This housing hangs 180 kg from a palletizing arm and is kept level by a rod. Zero is the wrist pivot; x forward, y left, z up.
- Forearm end: 102 wide, 58 radius. The forearm swings from 20° above level to 114° below.
- Its axle: 56 mm pin and cap with 104 mm heads on faces at y ±118, six M6 on an 84 circle.
- Levelling rod: eye 56 wide, 52 radius, at x 391, y 160, z 328. Its 48 mm pin and cap have 90 mm heads 70 mm either side, four M6 on a 70 circle. Force 3.2 kN.
- Turning drive, axis at x 250: flange face at z -148, spigot 164 x 13, twelve M8 on a 182 circle, oil-filled.
- Its motor stands above, face at z -108: 126 square with corners turned to 160, pilot 110, four M8 on a 130 circle, 52 mm shaft seal. Its leads arrive on the right.
- Gauge for the drive's zero: M10, screwed in from below at x 360, y 0, on a face at z -112.

400 a year.

Everything meets here at odd heights, and the mass hangs at the end of a long arm. So it is one A356 aluminium sand casting with 10 mm side walls, milled from four directions.

A 24 mm floor separates drive and motor. It closes the oil room, holds the shaft seal and takes the motor's screws. Above it the housing is open, so the motor lifts out. A window of 158 x 78 mm on the right lets the leads in.

Two cheeks grip the forearm with 13 mm to spare on each side. Their 56 mm bores are cut in one pass, so they line up.

The rod's fork stands high on the left, on a frame 32 mm thick. A large window and 18 mm deep pockets take metal out of its middle, where it adds little stiffness. The fork leaves 62 mm for the 56 mm eye.

The part in build123d (millimetres):

```python
"""Wrist housing."""

import math
from bisect import bisect
from collections import namedtuple
from functools import cache
from itertools import accumulate
from build123d import *

UP = (0, 0, 1)
DOWN = (0, 0, -1)
LEFT = (0, 1, 0)
RIGHT = (0, -1, 0)
FRONT = (1, 0, 0)
ORIGIN = (0, 0)


def polar(r, angle, centre=ORIGIN):
    return (centre[0] + r * math.cos(math.radians(angle)), centre[1] + r * math.sin(math.radians(angle)))


def circle(d, count, first=0, centre=ORIGIN):
    return [polar(d / 2, first + 360 * k / count, centre) for k in range(count)]


def at_y(point, y):
    return (point[0], y, point[1])


def at_z(point, z):
    return (point[0], point[1], z)


def on_y(points, y):
    return [at_y(p, y) for p in points]


def on_z(points, z):
    return [at_z(p, z) for p in points]


WRIST_OUT = 250
UPPER_LEVER = polar(510, 40)  # the levelling rod's pin, x and z from the wrist pivot
UPPER_ROD_Y = 160
STOCK = 3  # left on castings for machining
LEAD_IN = 1  # chamfer at seats and spigots
PLUG_SEAT = 22  # spot face of an oil plug
CUTTER_R = 10
PITCH = {3: 0.5, 4: 0.7, 5: 0.8, 6: 1, 8: 1.25, 10: 1.5, 12: 1.75, 14: 1.5, 16: 2, 20: 2.5, 24: 3}  # M14 is fine, for oil plugs
TAP_DRILL = {3: 2.5, 4: 3.3, 5: 4.2, 6: 5, 8: 6.8, 10: 8.5, 12: 10.2, 14: 12.5, 16: 14, 20: 17.5, 24: 21}
Motor = namedtuple("Motor", "square corner flange body length pilot screw_circle screw shaft shaft_length key sleeve seal plug plug_way")
WRIST_MOTOR = Motor(126, 160, 10, 112, 170, 110, 130, 8, 24, 50, 8, 36, 52, 23, 1)
PILOT_DEPTH = 5
SEAL_WIDTH = 8
Reducer = namedtuple("Reducer", "out body bore length flange flange_from flange_to screw_circle screws screw hollow crank_r spur")
A6_REDUCER = Reducer(128, 164, 140, 80, 200, 53, 67, 182, 12, 8, 42, 41, 45)
A6_OUT_Z = -215
A6_MOTOR_Z, A6_FILLER = -108, (WRIST_OUT - 74, 0)
TIP_R = 58
EYE_R = 52
FORK_GAP = 31
FORK_HALF = 70
PIVOT_BEARING = (40, 80, 45)  # sealed double-row taper roller unit
PIVOT_BORE = 48
Pivot = namedtuple("Pivot", "ring cheek bore cap spots")
ROD_PIVOT = Pivot(PIVOT_BEARING[2] / 2, FORK_HALF, PIVOT_BORE, 90, circle(70, 4, 45))
WRIST_AXLE = Pivot(PIVOT_BEARING[2], 118, 56, 104, circle(84, 6))
WRIST_FLANGE_Z = A6_OUT_Z + A6_REDUCER.flange_to
WRIST_ROWS = [(-140, 155, 345, 95, 2, 2), (-115, 138, 346, 100, 2.1, 2.3), (-90, 104, 346, 105, 2.3, 2.8), (-65, 50, 346, 108, 2.5, 4), (-35, -25, 348, 110, 2.7, 5.5), (10, -60, 358, 112, 3, 6), (55, -60, 384, 112, 3.2, 6), (110, -60, 396, 112, 3.4, 6)]
WRIST_WALL, WRIST_GAP, WRIST_BOSS_R = 10, 64, 57
WRIST_RIM = [(10, 54), (410, 100)]
WRIST_WINDOW, WRIST_WINDOW_SIZE = (192, -2), (158, 78)
FRAME_Y = (88, 120)
FRAME_BACK = [(-40, 36), (35, 125), (140, 236), (265, 322), (368, 376)]
FRAME_FRONT = [(442, 320), (424, 175), (372, 95), (330, -20), (250, -70), (20, -50)]
FRAME_WINDOW = [(62, 40), (105, -12), (246, -22), (330, 245), (262, 232)]
FRAME_GROOVE, FRAME_POCKET = [(72, 120), (175, 222), (312, 304)], [(348, 250), (398, 262), (392, 170), (330, 130)]
FRAME_BRIDGE = [(372, 262), (438, 285), (422, 180), (385, 165)]
A6_GAUGE_LUG = (WRIST_OUT + 106, -112)
Facing = namedtuple("Facing", "at way d inner rise", defaults=(0, STOCK + 1))
Pad = namedtuple("Pad", "at way length width rise", defaults=(STOCK + 1,))
Bore = namedtuple("Bore", "at way d depth cored fit", defaults=(0, False))
Spigot = namedtuple("Spigot", "at way d height outer")
Holes = namedtuple("Holes", "spots way d depth thread thread_depth head head_depth reamed", defaults=(0, 0, 0, 0, False))


def tapped(spots, way, size, depth):
    return Holes(spots, way, TAP_DRILL[size], depth + 3 * PITCH[size], size, depth)


def facing(at, way):
    """The plane at a point whose normal is way."""
    guide = Vector(LEFT if abs(way[0]) > 0.99 else FRONT)
    return Plane(at, x_dir=guide - Vector(way) * guide.dot(Vector(way)), z_dir=way)


def side(y):
    """Sketch plane for a side view, x and z; it extrudes toward -y."""
    return Plane.XZ.offset(-y)


def spun(profile):
    """The solid of revolution of a half section, given as (diameter, z)."""
    corners = [p for k, p in enumerate(profile) if p != profile[k - 1]]
    return Solid.revolve(Face(Wire.make_polygon([(d / 2, 0, z) for d, z in corners])), 360, Axis.Z)


def tube(outer, inner, z0, z1):
    return spun([(inner, z0), (outer, z0), (outer, z1), (inner, z1)])


def disc(centre, r, y0, y1, top_r=None):
    """A cylinder or cone along y about a point of the side view."""
    return facing(at_y(centre, 0), LEFT) * spun([(0, y0), (2 * r, y0), (2 * (top_r or r), y1), (0, y1)])


def post(centre, r, z0, z1):
    return Pos(*centre) * tube(2 * r, 0, z0, z1)


def block(xs, ys, zs):
    return Solid.make_box(xs[1] - xs[0], ys[1] - ys[0], zs[1] - zs[0], Plane((xs[0], ys[0], zs[0])))


def hole_profile(h):
    over, point = 0.5, h.d / 2 * math.tan(math.radians(20))
    mouth = [(h.thread or h.d, over)]
    if h.head:
        mouth = [(h.head, over), (h.head, -h.head_depth), (h.thread or h.d, -h.head_depth or (h.d - h.head) / 2)]
    thread = [(h.thread, -h.thread_depth), (h.d, -h.thread_depth)] if h.thread else []
    return [(0, over), *mouth, *thread, (h.d, -h.depth), (0, -h.depth - point)]


def removed(f):
    """The metal that one feature takes away."""
    if isinstance(f, Holes):
        cutter = spun(hole_profile(f))
        return [facing(p, f.way) * cutter for p in f.spots]
    if isinstance(f, Facing):
        cutter = tube(f.d, f.inner, 0, f.rise)
    elif isinstance(f, Pad):
        outline = Face.make_rect(f.length, f.width)
        cutter = Solid.extrude(outline.fillet_2d(CUTTER_R, outline.vertices()), (0, 0, f.rise))
    elif isinstance(f, Bore):
        lead = LEAD_IN * f.fit
        cutter = spun([(0, 0.5), (f.d + 2 * lead, 0.5), (f.d + 2 * lead, 0), (f.d, -lead), (f.d, -f.depth), (0, -f.depth)])
    elif isinstance(f, Spigot):
        cutter = spun([(f.d, 0), (f.outer, 0), (f.outer, f.height + STOCK + 1), (0, f.height + STOCK + 1), (0, f.height), (f.d - 2 * LEAD_IN, f.height), (f.d, f.height - LEAD_IN)])
    else:
        cutter = tube(f.d, 0, 0, f.width)
    return [facing(f.at, f.way) * cutter]


def machine(features):
    """Cuts faces, seats and holes from the part that is being built."""
    for f in features:
        if not isinstance(f, Holes):
            add(removed(f), mode=Mode.SUBTRACT)
    add([cutter for f in features if isinstance(f, Holes) for cutter in removed(f)], mode=Mode.SUBTRACT)


def motor_spots(motor, centre=ORIGIN, turned=0):
    return circle(motor.screw_circle, 4, 45 + turned, centre)


def case_spots(reducer, centre=ORIGIN, turned=0):
    return circle(reducer.screw_circle, reducer.screws, 180 / reducer.screws + turned, centre)


def moved(points, centre):
    return [(p[0] + centre[0], p[1] + centre[1]) for p in points]


def motor_seat(motor, centre, z, thickness, turned=0):
    """Pilot, shaft seal's seat, the way for the input gear and four threads, for a motor that stands upright."""
    return [
        Bore(at_z(centre, z), UP, motor.pilot, PILOT_DEPTH, fit=True),
        Bore(at_z(centre, z - PILOT_DEPTH), UP, motor.seal, SEAL_WIDTH + 1, fit=True),
        Bore(at_z(centre, z - PILOT_DEPTH - SEAL_WIDTH - 1), UP, motor.sleeve + 7, thickness - PILOT_DEPTH - SEAL_WIDTH),
        tapped(on_z(motor_spots(motor, centre, turned), z), UP, motor.screw, 2 * motor.screw - 2),
    ]


def fork_seat(centre, y, pivot):
    """A fork's two cheeks, bored in line, with the threads for pin and cap."""
    ends = [(y + pivot.cheek, LEFT), (y - pivot.cheek, RIGHT)]
    return [
        *[Facing(at_y(centre, face), way, pivot.cap + 22) for face, way in ends],
        Bore(at_y(centre, y + pivot.cheek), LEFT, pivot.bore, 2 * pivot.cheek + 1, fit=True),
        *[tapped(on_y(moved(pivot.spots, centre), face), way, 6, 16) for face, way in ends],
    ]


def section(x, y0, y1, z0, z1, above, below, mid):
    """A superellipse across x, widest at z = mid, where it is parted; both halves lean in from there by the draft."""
    y, half, edges = (y0 + y1) / 2, (y1 - y0) / 2, []
    for high, power in ((z1 - mid, above), (z0 - mid, below)):
        if abs(high) < 1e-6:
            edges.append(Edge.make_line((x, y1, mid), (x, y0, mid)))
            continue
        lean = math.tan(math.radians(1.5)) * abs(high)
        turns = [k * math.pi / 400 for k in range(401)]
        rise = [math.sin(t) ** (2 / power) if 0 < k < 400 else 0 for k, t in enumerate(turns)]
        fine = [Vector(x, y + (half - lean * r) * math.copysign(abs(math.cos(t)) ** (2 / power), math.cos(t)), mid + high * r) for t, r in zip(turns, rise)]
        run = [0, *accumulate((b - a).length for a, b in zip(fine, fine[1:]))]
        spots = [(bisect(run, s := run[-1] * k / 16) - 1, s) for k in range(1, 16)]
        points = [fine[0], *(fine[i] + (fine[i + 1] - fine[i]) * ((s - run[i]) / (run[i + 1] - run[i])) for i, s in spots), fine[-1]]
        ways = [Vector(0, -lean, way * high).normalized() * (run[-1] / 16) for way in (1, -1)]
        edges.append(Edge.make_spline(points, ways, parameters=list(range(17)), scale=False))
    return Wire(edges)


def even(rows, count=24):
    """Rows at even steps, on curves that pass through the given ones and never overshoot them."""
    steps = [math.hypot(b[0] - a[0], max(abs(v - u) for u, v in zip(a[1:5], b[1:5]))) for a, b in zip(rows, rows[1:])]
    rates = [[(v - u) / h for u, v in zip(a, b)] for a, b, h in zip(rows, rows[1:], steps)]
    slopes = [rates[0], *([2 * p * q / (p + q) if p * q > 0 else 0 for p, q in zip(a, b)] for a, b in zip(rates, rates[1:])), rates[-1]]
    out = []
    for i in range(count):
        s, k = i * sum(steps) / (count - 1), 0
        while k < len(steps) - 1 and s > steps[k]:
            s, k = s - steps[k], k + 1
        t, h = s / steps[k], steps[k]
        out.append([(1 + 2 * t) * (1 - t) ** 2 * a + t * (1 - t) ** 2 * h * p + t * t * (3 - 2 * t) * b + t * t * (t - 1) * h * q for a, b, p, q in zip(rows[k], rows[k + 1], slopes[k], slopes[k + 1])])
    return out


def body(rows, plane):
    """A smooth solid along the plane's x through rows (x, y0, y1, z0, z1, fullness above, fullness below, mid)."""
    return Solid.make_loft([plane * section(*row) for row in even(rows)])


def rounded(corners, radius, y):
    """A polygon of the side view with round corners."""
    with BuildSketch(side(y)) as outline:
        with BuildLine():
            Polyline(corners, close=True)
        make_face()
        fillet(outline.vertices(), radius)
    return outline.sketch


def belt(first, second, plane):
    """The outline round two circles, each (centre, radius)."""
    (a, ra), (b, rb) = first, second
    way, spread = math.degrees(math.atan2(b[1] - a[1], b[0] - a[0])), math.degrees(math.acos((ra - rb) / math.dist(a, b)))
    with BuildSketch(plane) as outline:
        with BuildLine():
            ThreePointArc(polar(ra, way + spread, a), polar(ra, way + 180, a), polar(ra, way - spread, a))
            Line(polar(ra, way - spread, a), polar(rb, way - spread, b))
            ThreePointArc(polar(rb, way - spread, b), polar(rb, way, b), polar(rb, way + spread, b))
            Line(polar(rb, way + spread, b), polar(ra, way + spread, a))
        make_face()
    return outline.sketch


A6_AT = (WRIST_OUT, 0)
A6_ROOM = A6_REDUCER.length - A6_REDUCER.flange_to + 3
WRIST_CUTS = [
    Facing(at_z(A6_AT, WRIST_FLANGE_Z), DOWN, A6_REDUCER.flange + 8),
    Bore(at_z(A6_AT, WRIST_FLANGE_Z), DOWN, A6_REDUCER.body, A6_ROOM, fit=True),
    tapped(on_z(case_spots(A6_REDUCER, A6_AT), WRIST_FLANGE_Z), DOWN, 8, 14),
    Pad(at_z(A6_AT, A6_MOTOR_Z), UP, WRIST_MOTOR.square + 2, WRIST_MOTOR.square + 2),
    *motor_seat(WRIST_MOTOR, A6_AT, A6_MOTOR_Z, A6_MOTOR_Z - WRIST_FLANGE_Z - A6_ROOM),
    Holes([at_z(A6_FILLER, A6_MOTOR_Z + STOCK)], UP, TAP_DRILL[14], A6_MOTOR_Z + STOCK - WRIST_FLANGE_Z - A6_ROOM + 1, 14, 19, PLUG_SEAT - 2, STOCK - 1),
    Pad((A6_GAUGE_LUG[0] + 9, 0, A6_GAUGE_LUG[1]), DOWN, 26, 44),
    tapped([(A6_GAUGE_LUG[0] + 4, 0, A6_GAUGE_LUG[1])], DOWN, 10, 14),
    *fork_seat(ORIGIN, 0, WRIST_AXLE),
    *fork_seat(UPPER_LEVER, UPPER_ROD_Y, ROD_PIVOT),
]


def wrist_body(rows, wall=0):
    plane = Plane((0, 0, 0), x_dir=UP, z_dir=FRONT)
    return body([(z, wall - half, half - wall, x0 + 2 * wall, x1 - wall, front, rear, WRIST_OUT) for z, x0, x1, half, front, rear in rows], plane)


@cache
def wrist_housing_casting():
    floor = A6_MOTOR_Z + STOCK
    with BuildPart() as wrist:
        add(wrist_body(WRIST_ROWS))
        add(wrist_body([(floor, 128, 346, 102, 2.2, 2.5), *WRIST_ROWS[2:-1], (WRIST_ROWS[-1][0] + 5, *WRIST_ROWS[-1][1:])], WRIST_WALL), mode=Mode.SUBTRACT)
        with BuildSketch(side(130)):
            Polygon(WRIST_RIM[0], WRIST_RIM[1], (410, 130), (-80, 130), (-80, -100), (40, -100), (5, -52), align=None)
        extrude(amount=260, mode=Mode.SUBTRACT)
        with BuildSketch(side(FRAME_Y[1])) as outline:
            with BuildLine():
                back = Spline(FRAME_BACK)
                Polyline(back @ 1, *FRAME_FRONT, back @ 0)
            make_face()
            fillet(outline.vertices(), 25)
        frame = extrude(amount=FRAME_Y[1] - FRAME_Y[0], mode=Mode.PRIVATE)
        add(frame.fillet(6, [e for f in frame.faces().filter_by(Axis.Y) for e in f.edges()]))
        for k in (-1, 1):
            boss = disc(ORIGIN, WRIST_BOSS_R, *sorted((k * WRIST_GAP, k * (WRIST_AXLE.cheek + STOCK))))
            add(boss)
        cheek = extrude(belt((ORIGIN, WRIST_BOSS_R - 4), ((85, 0), 52), side(-84)), amount=29, mode=Mode.PRIVATE)
        add(cheek.fillet(5, [e for f in cheek.faces().filter_by(Axis.Y) for e in f.edges()]))
        flange = post(A6_AT, A6_REDUCER.flange / 2, WRIST_FLANGE_Z - STOCK, WRIST_FLANGE_Z + 20)
        add(flange.fillet(3, flange.edges().sort_by(Axis.Z)[-1:]))
        add(block((A6_GAUGE_LUG[0] - 16, A6_GAUGE_LUG[0] + 14), (-10, 10), (A6_GAUGE_LUG[1] - STOCK, A6_GAUGE_LUG[1] + 26)))
        # the fork for the levelling rod
        add(disc(UPPER_LEVER, EYE_R + 2, UPPER_ROD_Y - FORK_HALF - STOCK, UPPER_ROD_Y - FORK_GAP))
        add(disc(UPPER_LEVER, EYE_R, UPPER_ROD_Y + FORK_GAP, UPPER_ROD_Y + FORK_HALF + STOCK))
        extrude(rounded(FRAME_BRIDGE, 10, UPPER_ROD_Y + FORK_GAP + 10), amount=2 * FORK_GAP + 22)
        extrude(belt((UPPER_LEVER, EYE_R - 4), ((403, 200), 24), side(UPPER_ROD_Y + FORK_HALF - 12)), amount=FORK_HALF - FORK_GAP - 13)
        add(disc(UPPER_LEVER, EYE_R + 7, UPPER_ROD_Y - FORK_GAP, UPPER_ROD_Y + FORK_GAP), mode=Mode.SUBTRACT)
        # room for the forearm, windows and pockets
        extrude(belt((ORIGIN, TIP_R + 14), ((-90, -30), 110), side(WRIST_GAP)), amount=2 * WRIST_GAP, mode=Mode.SUBTRACT)
        with BuildSketch(side(-60)):
            with Locations(WRIST_WINDOW):
                RectangleRounded(*WRIST_WINDOW_SIZE, 34)
        extrude(amount=70, mode=Mode.SUBTRACT)
        extrude(rounded(FRAME_WINDOW, 20, 130), amount=62, mode=Mode.SUBTRACT)
        extrude(rounded(FRAME_POCKET, 10, FRAME_Y[0] + 18), amount=20, mode=Mode.SUBTRACT)
        for a, b in zip(FRAME_GROOVE, FRAME_GROOVE[1:]):
            extrude(belt((a, 13), (b, 13), side(FRAME_Y[0] + 18)), amount=20, mode=Mode.SUBTRACT)
        add(post(A6_AT, WRIST_MOTOR.corner / 2 + 8, floor, 120), mode=Mode.SUBTRACT)
    return wrist.part


@cache
def make_wrist_housing():
    with BuildPart() as wrist:
        add(wrist_housing_casting())
        machine(WRIST_CUTS)
    return wrist.part


result = make_wrist_housing()
```
